We need the body for the valve that holds the pump's set pressure. It bolts to the flat rear face of another valve. Datum: the delivery port in that face; (right, up) in mm, seen from behind.

- **Ports:** delivery (0, 0), feed from the other valve (-15, 0), control line (95, -10), drains (27, -3) and (41, -10). All sit in 10 mm ring seats in that face.
- **Threads:** M8 at (16, 8) and (68, 8).
- **Spool:** 4 mm, crosswise at height 0, head seat at -23. From the seat it has a groove at 6 to 13 mm and ends at 19.1 mm. At rest it joins feed to control; lifting up to 2 mm left, it joins delivery to control.
- **Bonnet:** M22 x 1.5, against a face at -39. The spring chamber drains to (27, -3).
- **Orifice screws M5 x 5:** one in the control line, one bleeding it to (41, -10).

The drain needs an M8 x 1 air vent on top. Pressure reaches 350 bar. Build rate: 1,200 a year.

Five ports, a spool and two orifices have to be joined inside one block. Straight drillings do it, so the body is milled from ductile iron bar, 148 mm wide and 30 mm thick.

**Control gallery.** One 5 mm hole from the right-hand end links the control line, the bleed and the spool. It is 118 mm deep, 24 times its diameter, so it is gun-drilled.

**Riser.** A 6 mm hole from the top crosses the 4 mm spool bore 15.5 mm from the seat. Being wider than the bore, it lets control oil surround the spool and not press it to one side. Screw plugs close both mouths.

**Spool bore.** It is honed, because the spool seals by fit alone.

**Drain.** A 3 mm gallery runs 8 mm behind the spool's axis, which leaves 3.5 mm of iron to the riser. The vent drops straight into it.

**Orifices** screw in from the joint face and can be changed once the valve is off.

**Two M8 screws** hold the joint against 3 x 78.5 mm² x 35 = 8.2 kN.

The model, in CadQuery:

```python
"""Pressure valve body. x runs back, y right and z up; the brief's datum, the delivery port in the joint face, is at (330, -35, 150)."""

from math import radians, tan
import cadquery as cq

X, Y, Z = cq.Vector(1, 0, 0), cq.Vector(0, 1, 0), cq.Vector(0, 0, 1)
GALLERY_Y = 60
GALLERY_D = 5
CONTROL_Z = 140
VALVE_Y, VALVE_BOTTOM, VALVE_TOP, VALVE_REAR = 74, 118, 176, 330
CUTOFF_FOOT, CUTOFF_REAR, CUTOFF_BOTTOM, CUTOFF_TOP = 337, 360, 133, 172
CUTOFF_X = 345
SPOOL_Z = 150
CUTOFF_SPOOL_D = 4
SPOOL_SEAT = -58
P_Y, A_Y, LINK_Y, POWER_PORT, CUTOFF_PORT, RISER_D = -35, -42.5, -50, 4, 3, 6
LEAK_X, LEAK_Y, LEAK_Z, BLEED_Y, ORIFICE_D, ORIFICE_L = 353, -8, 147, 6, 5, 5
BONNET_THREAD = 22


class Drilling:
    def __init__(self, at, along, d, depth, pitch=0, thread=0, seat=None, flat=False):
        self.at, self.along, self.d, self.depth = at, along, d, depth
        self.pitch, self.thread, self.seat, self.flat = pitch, thread, seat, flat


DRILL_POINT = tan(radians(20)) / 2
COARSE = {4: 0.7, 5: 0.8, 6: 1, 8: 1.25, 12: 1.75, 14: 2, 16: 2}


def tapped(at, along, d, thread, pitch=None):
    pitch = pitch or COARSE[d]
    return Drilling(at, along, d, thread + 3 * pitch, pitch, thread)


def plugged(at, along, d, depth):
    """A gallery whose mouth takes a DIN 906 M8 x 1 plug."""
    return [tapped(at, along, 8, 9, 1), Drilling(at, along, d, depth)]


def drill(body, holes):
    """Cuts the holes into the body."""
    cutters = []
    for h in holes:
        at, core = cq.Vector(h.at), h.d - h.pitch
        cutters += [cq.Solid.makeCylinder(d / 2, depth, at, h.along) for d, depth in ((core, h.depth), (h.d, h.thread), h.seat or (0, 0)) if depth]
        if not h.flat:
            cutters.append(cq.Solid.makeCone(core / 2, 0, core * DRILL_POINT, at + h.along * h.depth, h.along))
    return body.newObject([body.val().cut(*cutters)]).clean()


CUTOFF_SCREWS = [(-19, SPOOL_Z + 8), (33, SPOOL_Z + 8)]


def spool_bore(x, d, end):
    chamber = VALVE_Y + SPOOL_SEAT
    return [Drilling((x, -VALVE_Y, SPOOL_Z), Y, BONNET_THREAD, chamber, 1.5, chamber - 2.25, flat=True),
            Drilling((x, SPOOL_SEAT, SPOOL_Z), Y, d, end - SPOOL_SEAT, flat=True)]


def footed(front, step, rear, foot, body):
    """Side view of a valve body with a taller foot; foot and body are (bottom, top)."""
    lower, upper = ([(front, f), (step, f), (step, b), (rear, b)] for f, b in zip(foot, body))
    return lower + upper[::-1]


CUTOFF_SINK = 6
CUTOFF_SIDE = footed(VALVE_REAR, CUTOFF_FOOT, CUTOFF_REAR, (VALVE_BOTTOM, VALVE_TOP), (CUTOFF_BOTTOM, CUTOFF_TOP))
PILOT_PORT = tapped((LEAK_X, LINK_Y, CUTOFF_TOP), -Z, 8, 10, 1)  # DIN 3852 M8 x 1: lets the air out of the leak gallery
LEAK_GALLERY = Drilling((LEAK_X, SPOOL_SEAT, LEAK_Z), Y, CUTOFF_PORT, LEAK_Y - SPOOL_SEAT + 2)  # drains the spring chamber
DAMPING_SEAT, BLEED_SEAT = [tapped((VALVE_REAR, y, CONTROL_Z), X, ORIFICE_D, ORIFICE_L + 2) for y in (GALLERY_Y, BLEED_Y)]
CUTOFF_GALLERY = plugged((CUTOFF_X, VALVE_Y, CONTROL_Z), -Y, GALLERY_D, VALVE_Y - A_Y + 2)
CUTOFF_RISER = plugged((CUTOFF_X, A_Y, CUTOFF_TOP), -Z, RISER_D, CUTOFF_TOP - CONTROL_Z)
CUTOFF_HOLES = [
    *[Drilling((VALVE_REAR, y, z), X, CUTOFF_PORT, CUTOFF_X - VALVE_REAR) for y, z in ((P_Y, SPOOL_Z), (LINK_Y, SPOOL_Z), (GALLERY_Y, CONTROL_Z), (BLEED_Y, CONTROL_Z))],
    LEAK_GALLERY, Drilling((VALVE_REAR, LEAK_Y, LEAK_Z), X, CUTOFF_PORT, LEAK_X - VALVE_REAR + 2), DAMPING_SEAT, BLEED_SEAT,
    *[Drilling((CUTOFF_REAR, y, z), -X, 9, CUTOFF_REAR - VALVE_REAR + 1, seat=(14, CUTOFF_SINK)) for y, z in CUTOFF_SCREWS],
    *CUTOFF_GALLERY, *CUTOFF_RISER, PILOT_PORT, Drilling(PILOT_PORT.at, -Z, POWER_PORT, CUTOFF_TOP - LEAK_Z),
    *spool_bore(CUTOFF_X, CUTOFF_SPOOL_D, P_Y + 4),
]

body = cq.Workplane("XZ").polyline(CUTOFF_SIDE).close().extrude(VALVE_Y, both=True)

result = drill(body, CUTOFF_HOLES)
```
